Under each leg of a rail guide block, a long rubber lip needs a carrier that also clamps a 0.8 mm plastic flange up against the steel leg. Measured from the rail's middle and foot, the leg's ledge is at height 6.5 mm and reaches out to 16.5 mm, with M2 threads at 13.2 mm, ±18 mm along; the screws' heads are 0.6 mm high and must not hang below the leg's underside at 4.6 mm. The rail's foot is 8.3 mm from the middle at height 5.7 mm, and the carrier runs between two end plates 63 mm apart. Coolant mist and chips reach it from the bed, and 200,000 are wanted a year.

Height settles the thickness. Between the flange's underside at 5.7 mm and the leg's underside at 4.6 mm there is 1.1 mm; the screw heads take 0.6 mm, which leaves 0.5 mm for the strip.

Stainless 304 stands the wet underside without a coating. The shape is a flat blank with two holes, pierced and blanked across the coil.

It runs from 9.75 to 16 mm from the middle. The inner edge stays about 0.7 mm clear of the rail's sloping foot, a gap for the rubber to bridge, and the outer edge stays 0.5 mm inside the ledge. At 62.6 mm long, it has 0.2 mm to spare at each end plate. The 2.4 mm holes give the M2 screws room to find their threads.

The part in CadQuery (millimetres):

```python
"""Bottom strip."""

import cadquery as cq

BODY_LOW_Z = 4.6
BODY_L = 47
CAP_T = 8
SCREW_HOLE = 2.4
LOW_HEAD_H = 0.6
STRIP_IN_X, STRIP_OUT_X, STRIP_T = 9.75, 16, 0.5
STRIP_Z = BODY_LOW_Z + LOW_HEAD_H + STRIP_T
BEAD_L = BODY_L + 2 * CAP_T  # the rubber meets both end seals
STRIP_L = BEAD_L - 0.4
BOTTOM_SCREW_X, BOTTOM_SCREW_Y = 13.2, 18

BOTTOM_SCREWS = [(BOTTOM_SCREW_X, -BOTTOM_SCREW_Y), (BOTTOM_SCREW_X, BOTTOM_SCREW_Y)]

strip = (
    cq.Workplane("XY", origin=(0, 0, STRIP_Z))
    .center((STRIP_IN_X + STRIP_OUT_X) / 2, 0)
    .rect(STRIP_OUT_X - STRIP_IN_X, STRIP_L)
    .extrude(-STRIP_T)
    .edges("|Z")
    .fillet(STRIP_T)
    .faces(">Z")
    .workplane(origin=(0, 0, STRIP_Z))
    .pushPoints(BOTTOM_SCREWS)
    .hole(SCREW_HOLE)
)

result = strip
```
